Twelve screws deep inside a robot's forearm are tightened through a 47 mm bore at the root of its wrist fork. Close that bore again, watertight to IP65, so that a fitter can reopen it.

From the bore's axis, on its faced seat:
- two blind M3 threads, 6.5 mm deep, 29 mm to either side, along the wrist axis
- the flat is a raised slot shape, 67 mm long in that direction and 53 mm wide across it; cast seats for stop pads rise beside it, 27 mm from the axis
- the bore is smooth for 12 mm and has a 1 mm lead-in

The wrist's tail swings past in front and comes within 6 mm of the seat, so screw heads count too. Steam and washing water, no load. 1,500 a year.

Two screws cannot press a flat gasket evenly round a 47 mm hole. The seal therefore sits on a spigot, where the bore squeezes it whatever the screws do. A 2 mm O-ring lies in a groove with a 44 mm root; the bore leaves it 1.5 mm, a squeeze of 25%.

The spigot is 46.9 mm across and 7 long, and hollow with a 5 mm wall. Spigot and groove are turned in aluminium, which is then anodised against the washing water.

The plate is 3 mm thick. With button heads of 1.65 mm it stands 4.65 mm high, inside the 6 mm that the wrist leaves. Its outline is milled to a slot shape, 66 × 52 mm: long enough for both screws, narrow enough to lie between the cast seats with 1 mm on each side.

With screw holes alone, nothing would lift the cover off again: the squeezed ring holds it in the bore, and its edge lies on the flat with no notch to draw it by. The plate therefore has two M3 threads right through, opposite each other, 27 mm from the axis and 45° round from the screw holes. There the cover's own M3 × 8 screws press on the flat, outside the bore's lead-in. They reach 5 mm beyond the plate, and the ring's groove ends 5 mm below the flat, so they push the ring right out.

The part in build123d (millimetres):

```python
"""J4 access cover."""

from collections import namedtuple
from build123d import *

WALL = 5
GROOVE = (2.65, 1.5, 2)
Access = namedtuple("Access", "bore flange width screws corner", defaults=[None])  # a screwed cover over a reducer's output screws; its O-ring seals in a bored seat
ACCESS_T = 3
ACCESS_SPIGOT = 7
ACCESS_PLAY = 0.1
LEAD_IN = 0.5
CLEAR = {3: 3.4, 4: 4.5, 5: 5.5, 6: 6.6, 10: 11}
Ring = namedtuple("Ring", "m pcd count start", defaults=[0])  # a bolt circle
ACCESS_J4 = Access(47, 66, 52, Ring(3, 58, 2))
J4_JACKS = Ring(3, 54, 2, 45)  # threads in which the cover's own screws push it off its seat


def turned(profile):
    """A solid of revolution about Z from (radius, z) corners."""
    with BuildPart() as part:
        with BuildSketch(Plane.XZ):
            Polygon(*profile, align=None)
        revolve(axis=Axis.Z)
    return part.part


def profile(*corners):
    """(radius, z) points of a turned piece from (diameter, z) corners; a third number is the corner's chamfer."""
    points, out = [Vector(c[0] / 2, c[1]) for c in corners], []
    for k, (corner, p) in enumerate(zip(corners, points)):
        out += [p + (q - p).normalized() * corner[2] for q in (points[k - 1], points[(k + 1) % len(points)])] if len(corner) > 2 else [p]
    return [(round(p.X, 4), round(p.Y, 4)) for p in out]


def disc(d, z0, z1, bore=0):
    return turned([(bore / 2, z0), (d / 2, z0), (d / 2, z1), (bore / 2, z1)])


def spots(where, frame=Location()):
    """The places of a bolt circle or of a list of points."""
    if isinstance(where, Ring):
        return [frame * Rot(0, 0, where.start + 360 * k / where.count) * Pos(where.pcd / 2, 0) for k in range(where.count)]
    return [frame * Pos(x, y) for x, y in where]


def access_outline(access, z0, z1, more=0):
    """A square with round corners, or a slot along X."""
    with BuildPart() as part:
        with BuildSketch(Plane.XY.offset(z0)):
            if access.corner:
                RectangleRounded(access.width + more, access.width + more, access.corner + more / 2)
            else:
                SlotOverall(access.flange + more, access.width + more)
        extrude(amount=z1 - z0)
    return part.part


def places(where):
    return [tuple(at.position)[:2] for at in spots(where)]


def lathed(outline, holes=()):
    """holes: (diameter, bolt circle or places), right through."""
    with BuildPart() as part:
        with BuildSketch(Plane.XZ):
            Polygon(*outline, align=None)
        revolve(axis=Axis.Z)
        for d, where in holes:
            with Locations(*[(x, y, max(z for _, z in outline)) for x, y in places(where)]):
                Hole(d / 2)
    return part.part


def cord_groove(d, end):
    """An O-ring's groove in a spigot that ends below at this z."""
    width, depth, land = GROOVE
    return disc(d + 1, end + land, end + land + width, round(d) - 2 * depth)


def access_profile(access):
    """z = 0 on its seat."""
    spigot, blank = access.bore - ACCESS_PLAY, access.flange + 2
    return profile((0, ACCESS_T), (blank, ACCESS_T, LEAD_IN), (blank, 0), (spigot, 0), (spigot, -ACCESS_SPIGOT, LEAD_IN), (spigot - 2 * WALL, -ACCESS_SPIGOT), (spigot - 2 * WALL, 0), (0, 0))


access = ACCESS_J4

with BuildPart() as cover:
    add(lathed(access_profile(access), [(CLEAR[3], access.screws), (J4_JACKS.m, J4_JACKS)]))
    add(cord_groove(access.bore, -ACCESS_SPIGOT), mode=Mode.SUBTRACT)
    add(access_outline(access, -ACCESS_SPIGOT, ACCESS_T), mode=Mode.INTERSECT)

result = cover.part
```
